Behind a robot vacuum's bumper, an infrared bar looks forward through four eyes at x ±8 and ±24, 52 mm above the floor, and needs a cover that passes its light but hides it from view. The bumper's skin is 2.4 mm thick, with an outer radius of 175 mm at a height of 20 mm, leaning in by 0.52°, and has an opening 124 mm wide from 40 to 64 mm high; a rubbing strip that stands 1.3 mm proud ends at 27 mm, and the rim starts to round off at about 80 mm. Expect daily knocks against furniture at 0.3 m/s and wiping with a damp cloth; 50,000 a year.

Dark-tinted polycarbonate passes near infrared, looks almost black, and survives knocks that would crack acrylic. Injection moulding gives the curve and a clear surface in one step.

The pane is 1.5 mm thick. Of that, 1.2 mm sinks into the bumper's skin, which leaves 1.2 mm of skin behind it as a bonding ledge all round the opening. The other 0.3 mm stands proud, still 1 mm behind the rubbing strip, so a flat wall meets the strip first.

It spans 260 mm across the front, about 96° of arc, and runs from 31 to 75 mm high with 5 mm corners. That stays clear of strip and rim, and leaves a wide glue area. All its edges run straight back, parallel to the robot's travel, and not square to the curve. The mould can therefore open in that one direction, and the pane goes straight into its recess from the front.

CAD program (build123d, mm):

```python
"""Front window."""

import math
from functools import cache
from build123d import *

DRAFT = 0.6
BODY_R, SKIN = 175, 2.4
SKIRT_Z = 20
RIM_Z = 82.3
WINDOW_X, WINDOW_Z = 130, (31, 75)


def rect(x0, x1, y0, y1, r=0):
    return poly([(x0, y0), (x1, y0), (x1, y1), (x0, y1)], r)


def poly(points, r=0):
    """A polygon; a point's third number is the radius of that corner."""
    face = Face(Wire.make_polygon([p[:2] for p in points]))
    for p in points:
        if radius := p[2] if len(p) > 2 else r:
            face = face.fillet_2d(radius, [min(face.vertices(), key=lambda v: math.dist((v.X, v.Y), p[:2]))])
    return face if face.normal_at().Z > 0 else -face


def prism(face, a, b, draft=DRAFT, along="z"):
    """The sketch at a, drawn to b. It narrows by the draft on its way; a negative draft widens it. Sketches across x are (y, z), across y (x, z)."""
    if along == "y":
        a, b = -a, -b
    solid = Solid.extrude(face.moved(Location((0, 0, a))), (0, 0, b - a))
    if draft:
        solid = solid.draft([f for f in solid.faces() if abs(f.normal_at().Z) < 1e-6], Plane((0, 0, a), z_dir=(0, 0, b - a)), draft)
    return solid.moved({"z": Plane.XY, "x": Plane.YZ, "y": Plane.XZ}[along].location)


def pad(faces, a, b, draft=DRAFT, along="z", mode=Mode.ADD):
    add([prism(f, a, b, draft, along) for f in (faces if isinstance(faces, list) else [faces])], mode=mode)


def turned(profile, x=0, y=0):
    """A profile of (radius, z), revolved about an upright axis."""
    return Solid.revolve(poly(profile).moved(Plane.XZ.location), 360, Axis.Z).moved(Location((x, y, 0)))


def lean(z):
    """Outer radius of skirt and bumper at a height: they draw in by half a degree."""
    return BODY_R - (z - SKIRT_Z) * math.tan(math.radians(0.52))


def wall_ring(inner=0.0, outer=0.0, low=SKIRT_Z, high=RIM_Z):
    return turned([(lean(low) - SKIN + inner, low), (lean(low) + outer, low), (lean(high) + outer, high), (lean(high) - SKIN + inner, high)])


def front_window(grow=0):
    return rect(-WINDOW_X - grow, WINDOW_X + grow, WINDOW_Z[0] - grow, WINDOW_Z[1] + grow, 5 + grow)


PANE = 1.2


@cache
def make_front_window():
    with BuildPart() as p:
        add(wall_ring(SKIN - PANE, 0.3))
        pad(front_window(), -100, -180, 0, "y", Mode.INTERSECT)
    return p.part


result = make_front_window()
```
